Close the open back of a wooden wind block in a small bellows organ. The block is maple. Its back is a flat face 13.5 mm wide and 23.1 high, and from the lower left corner the air chamber's mouth runs from 2 to 11 mm across and from 8.5 to 21 mm up.

The chamber holds 0.6 kPa while the instrument plays, and a leak there costs loudness. A fixed wall stands 1.4 mm behind the block's back. Inside the chamber is a small leather valve that a repairer may want to reach after some years, so the closure should come off without harm to the block. Rooms vary in humidity through the seasons. One for each of 150 instruments a year.

What matters here is a tight joint, not strength: 0.6 kPa on a mouth of 9 × 12.5 mm pushes with only 0.07 N.

So the cap is a plain rectangle of 1 mm maple veneer, cut to the block's full back, 13.5 × 23.1 mm. Covering the whole face gives the glue a margin of at least 2 mm all round the mouth, and the edges serve to line it up.

It has no screws. They would need holes in margins only 2 mm wide, and heads would use up the space behind. At 1 mm thick the cap leaves 0.4 mm to the wall.

Maple on maple, with the grain the same way, swells and shrinks with the block, so the seasons don't work the joint open. Shellac holds it: it seals against air, and spirit dissolves it when someone has to reach the valve.

The part in CadQuery (millimetres):

```python
"""Block cap. Drawn lying flat and centred on the origin, not from the back's lower left corner: X across the back, Y along its height, the glued face on z = 0."""

import cadquery as cq

CASE_Z = 8.5
PANEL_T = 1
BASE_Z = CASE_Z + PANEL_T
PLATE_T = 1.5
DECK = BASE_Z + PLATE_T
FAN_CENTRE = (-20, 34.5)
BOARD_T = 3
BOARD_Z = 12
BOARD_H = 22
FILM = 0.1
BLOCK_LEFT = -32
CAP_T = 1
BLOCK_TOP = BOARD_Z + BOARD_H + FILM
BLOCK_RIGHT = FAN_CENTRE[0] + BOARD_T / 2
width = BLOCK_RIGHT - BLOCK_LEFT
height = BLOCK_TOP - DECK
thickness = CAP_T

result = cq.Workplane("XY").box(width, height, thickness, centered=(True, True, False))
```
